At the end of each robotic finger the driving tendon turns round and goes back, and this right-hand wall of the last link, with its mirror image, holds that turn and the removable fingertip. From the link's centre (x forward, y to the back, z across), 2.98 mm sleeves stand at (−4.5, 0), (4.5, 0) and (−1, −6.5); the middle one of these carries a single 7 × 3 bearing centred on z 0 that takes 113 N, the others pairs of 7 and 6 mm bearings out to z 2.25. An M2 × 10 screw through each sleeve clamps the two walls on the bearings' inner rings; sunk in its outer face, this wall takes the nuts on a finger and the heads on the thumb. The link behind rolls on a 6.5 mm radius about the first sleeve, with module 1 teeth and a beaded 2 mm cord at y 4.1, z 4.2, and the fingertip slides on from the front with a slot 4.2 mm wide and a 1.8 × 7 screw that enters at (14.8, 6.4) along −y. Yearly need: 125.

Two jobs meet here: guiding the tendon's half turn, and holding a tip that one screw frees.

For the turn, a thin flank stands 0.25 mm beside the single bearing, so the 0.6 mm tendon can't fall off its ring. The wall has only a rear bead hole, at x −2.1, for the cord to the link behind. A second 3.4 mm hole in front, at (2.1, 4.1), would stand empty and take 2.5 mm out of that flank along the tendon's turn, and a slack tendon could slip off there. A boss bears on the inner ring only.

For the tip, half of a lug grows from the inner face, 1.9 mm thick and reaching to x 16.8. With the other wall's half it fills the fingertip's slot. The screw passes the lug through a 2.05 mm clearance hole, so it bites in the fingertip above and below and pins it.

From y 3.6 down to the palm side the front edge is a smooth curve, against which the fingertip closes. Only the rear end has a cam, teeth and a cheek.

The wall is powder printed in PA12, 4 mm thick, with its three sleeve seats reamed to 3 mm.

CAD program (CadQuery, mm):

```python
"""End right."""

import math
import cadquery as cq

CAM_R = 6.5
CAM_X = 4.5  # cam centres, each side of the phalanx's middle
HALF = CAM_X + CAM_R
PITCH = 2 * HALF
GAP, PLATE = 4, 4
SIDE = GAP / 2 + PLATE
RAIL, WAIST, HORN = 7, 6.6, 9.2  # height of the back at the far end, the middle and the near end
KEEPER, KEEPER_BOSS = (-1, -6.5), 3.6
AXLES = [(-CAM_X, 0), (CAM_X, 0), KEEPER]
TEETH, ADDENDUM, DEDENDUM, BACKLASH, TOOTH_W = 13, 0.8, 1, 0.15, 1.3  # module 1
PLAY = 0.25
TRACK_W = 3  # each of a joint's two cam tracks carries 56 N at rated torque and 73 N at peak: a Hertz pressure of 43 and 49 MPa
TRACK_EDGE = GAP / 2 + TOOTH_W + PLAY + TRACK_W
LOBE_R, LOBE_FOOT, LOBE_FACE, WALL_SLOPE = 8.8, 4, 8, 80  # the side wall that guides the next phalanx stands proud of the plate
LOBE_ARC, CHEEK_ARC, SHIELD_ARC = 102, 75, 72  # degrees: the side wall, the cheek that runs inside it, and its stub on an end phalanx
NUT_AF, NUT_DEEP = 4 + PLAY, 1.85  # for an ISO 4032 M2 nut or an ISO 7045 M2 head
BEAD, BEAD_D, CORD_D, CORD_Z = (2.1, 4.1), 3.4, 2, 4.2
THROAT_L, THROAT_SLIT = 3.6, 1.1  # each bead bears on a throat that closes round its cord
NOSE = [(HALF, 3.6), (10.7, -2), (8, -6.8), (2.4, -8.5)]  # front of the end phalanx
NAIL_ROOT = 14
TIP_SCREW = (14.8, 6.4)
TIP_THREAD = (1.8, 7)
LUG_TOP = 3.7
TIP_LUG = [(9.1, -2), (10.4, -2), (13, 1.3), (15.8, 1.6), (16.8, 2.6), (16.8, LUG_TOP), (9.1, LUG_TOP)]  # the fingertip slides on to it
TENDON_D = 0.6  # braided UHMWPE, breaking load 500 N
PULLEY_BEARING = (3, 7, 2)  # 683, static rating 130 N; 106 N at peak torque
RETURN_BEARING = (3, 7, 3)  # 683 ZZ, static rating 130 N; 113 N at peak torque
KEEPER_BEARING = (3, 6, 2)  # MR63, static rating 74 N; 66 N at peak torque
PULLEY_R = (PULLEY_BEARING[1] + TENDON_D) / 2
SLEEVE_SEAT = 3
SLEEVE_L = 8.2
RING_BOSS = 4.4
RING_GAP = 0.3
PULLEY_SPACER = (0.5, 7.2, SLEEVE_L)


def polar(radius, degrees, centre=(0, 0)):
    return (centre[0] + radius * math.cos(math.radians(degrees)), centre[1] + radius * math.sin(math.radians(degrees)))


def rod(d, start, length):
    return cq.Workplane("XY", origin=start).circle(d / 2).extrude(length)


def slab(corners, z0, z1):
    return cq.Workplane("XY", origin=(0, 0, z0)).polyline(corners).close().extrude(z1 - z0)


def swept(profile, start, arc, centre):
    """A section (radius, z) turned about an upright axis at centre through an arc, from the angle start."""
    return (
        cq.Workplane("XZ")
        .polyline(profile)
        .close()
        .revolve(arc, (0, 0), (0, 1))
        .rotate((0, 0, 0), (0, 0, 1), start)
        .translate((*centre, 0))
    )


def tooth(teeth, pitch_r, tip_r, foot_r, backlash):
    """One involute tooth of 20 degrees, pointing along x from the wheel's centre."""
    base = pitch_r * math.cos(math.radians(20))
    involute = lambda r: math.tan(math.acos(min(1, base / r))) - math.acos(min(1, base / r))
    half = lambda r: math.degrees(math.pi / (2 * teeth) - backlash / (2 * pitch_r) + involute(pitch_r) - involute(r))
    upper, lower = [[polar(r, s * half(r)) for r in (base, pitch_r, tip_r)] for s in (1, -1)]
    return (
        cq.Workplane("XY", origin=(0, 0, GAP / 2))
        .moveTo(*polar(foot_r, half(base)))
        .lineTo(*upper[0])
        .threePointArc(upper[1], upper[2])
        .lineTo(*lower[2])
        .threePointArc(lower[1], lower[0])
        .lineTo(*polar(foot_r, -half(base)))
        .close()
        .extrude(TOOTH_W)
    )


def throat(length):
    """A cord's way from its bead toward the near end. The cord is stretched thin to pass the slit."""
    plane = cq.Workplane("YZ", origin=(-BEAD[0], BEAD[1], CORD_Z))
    slit = plane.center(0, SIDE / 2).rect(THROAT_SLIT, SIDE).extrude(-length)
    return cq.Workplane("YZ", origin=(-BEAD[0], BEAD[1], CORD_Z)).circle(CORD_D / 2).extrude(-length).union(slit)


def cord_channel():
    """A ligament's channel from its bead to the near end of the plate. A lip keeps the cord in; the mouth flares for the bent joint."""
    low, high, start = BEAD[1] - CORD_D / 2 - 0.05, BEAD[1] + CORD_D / 2 + 0.05, BEAD[0] + THROAT_L
    corners = [(-start, low), (3.5 - HALF, low), (-HALF - 1, low - 2.3), (-HALF - 1, high), (-start, high)]
    lip = cq.Workplane("XY", origin=(0, high - 0.7, SIDE - 0.8)).box(2 * PITCH, 0.7, 0.8, centered=(True, False, False))
    return slab(corners, CORD_Z - CORD_D / 2 - 0.05, SIDE).cut(lip).union(throat(THROAT_L))


def outline(height):
    """The plate's outline with the keeper's boss, raised from the plate's inner face."""
    return (
        cq.Workplane("XY", origin=(0, 0, GAP / 2))
        .moveTo(HALF - 0.6, RAIL)
        .lineTo(NAIL_ROOT, RAIL)
        .lineTo(NAIL_ROOT, 4.8)
        .lineTo(*NOSE[0])
        .spline(NOSE[1:], includeCurrent=True)
        .lineTo(NOSE[-1][0], -CAM_R)
        .lineTo(-CAM_X, -CAM_R)
        .threePointArc(polar(CAM_R, 225, AXLES[0]), (-HALF, 0))
        .lineTo(-HALF, RAIL + PLAY)
        .threePointArc((-HALF - 0.9, HORN - 0.8), (0.4 - HALF, HORN))
        .threePointArc((2, WAIST), (HALF - 0.6, RAIL))
        .close()
        .extrude(height)
        .union(rod(2 * KEEPER_BOSS, (*KEEPER, GAP / 2), height))
    )


# From inside out: teeth, cam track, side wall.
flare = (LOBE_R - CAM_R) / math.tan(math.radians(WALL_SLOPE))
crest = [(LOBE_R, LOBE_FACE - 0.3), (LOBE_R - 0.3, LOBE_FACE), (LOBE_FOOT + 1.5, LOBE_FACE), (LOBE_FOOT, SIDE)]

# the side wall's stub ends at the nose
plate = outline(PLATE)
plate = plate.union(swept(crest + [(LOBE_R, SIDE)], -LOBE_ARC, SHIELD_ARC, AXLES[1]))
plate = plate.intersect(outline(LOBE_FACE))

# the teeth
relief = (
    cq.Workplane("XY", origin=(0, 0, GAP / 2))
    .center(-CAM_X - 4.3, 0.5 - 10 / 2)
    .rect(8, 10)
    .extrude(TOOTH_W + PLAY)
    .cut(rod(2 * (CAM_R - DEDENDUM), (*AXLES[0], GAP / 2), TOOTH_W + PLAY))
)
plate = plate.cut(relief)
one_tooth = tooth(TEETH, CAM_R, CAM_R + ADDENDUM, CAM_R - DEDENDUM - 0.5, BACKLASH)
for k in range(3):
    angle = 180 + (k - 0.25) * 360 / TEETH
    plate = plate.union(one_tooth.rotate((0, 0, 0), (0, 0, 1), angle).translate((*AXLES[0], 0)))

# the track's outer part, on a cheek that slopes like the side wall of the phalanx before
inner = 2 * CAM_R - LOBE_R
cheek = [(inner - 1, SIDE), (CAM_R, SIDE), (CAM_R, TRACK_EDGE), (inner, TRACK_EDGE + flare)]
plate = plate.union(swept(cheek, 180, CHEEK_ARC, AXLES[0]))

# a flank for the return bearing, and half of the fingertip's lug
plate = plate.union(rod(2 * PULLEY_R + 1, (*AXLES[1], RETURN_BEARING[2] / 2 + PLAY), PLAY))
plate = plate.union(slab(TIP_LUG, 0.1, GAP / 2))
plate = plate.cut(
    cq.Workplane("XZ", origin=(*TIP_SCREW, 0)).circle((TIP_THREAD[0] + PLAY) / 2).extrude(TIP_THREAD[1] + 0.1)
)

# from the middle of each axle to the outer face of its bearings
faces = [
    PULLEY_SPACER[0] / 2 + PULLEY_BEARING[2],
    RETURN_BEARING[2] / 2,
    PULLEY_SPACER[0] / 2 + KEEPER_BEARING[2],
]

# the keeper's recess is open toward the palm
r0, r1, depth = SLEEVE_SEAT / 2, KEEPER_BOSS + RING_GAP, faces[2] + PLAY
plate = plate.cut(swept([(r0, 0), (r1, 0), (r1, depth), (r0, depth)], 180, 180, KEEPER))

# the outer ring runs in a recess too narrow for the tendon; a boss bears on the inner ring
for at, bearing, face in zip(AXLES, (PULLEY_BEARING, RETURN_BEARING, KEEPER_BEARING), faces):
    plate = plate.cut(rod(bearing[1] + 2 * RING_GAP, (*at, 0), face + PLAY))
    plate = plate.union(rod(RING_BOSS, (*at, face), SIDE - NUT_DEEP - face))
plate = plate.cut(cq.Workplane("XY").pushPoints(AXLES).circle(SLEEVE_SEAT / 2).extrude(LOBE_FACE + 1))

plate = plate.cut(cord_channel())
# an end phalanx has no cord in front, where a hole would breach the return bearing's flank
plate = plate.cut(rod(BEAD_D, (-BEAD[0], BEAD[1], 0), LOBE_FACE + 1))

# each pocket takes a nut or a head
pockets = (
    cq.Workplane("XY", origin=(0, 0, SIDE))
    .pushPoints(AXLES)
    .polygon(6, NUT_AF / math.cos(math.radians(30)))
    .extrude(-NUT_DEEP)
)
result = plate.cut(pockets)
```
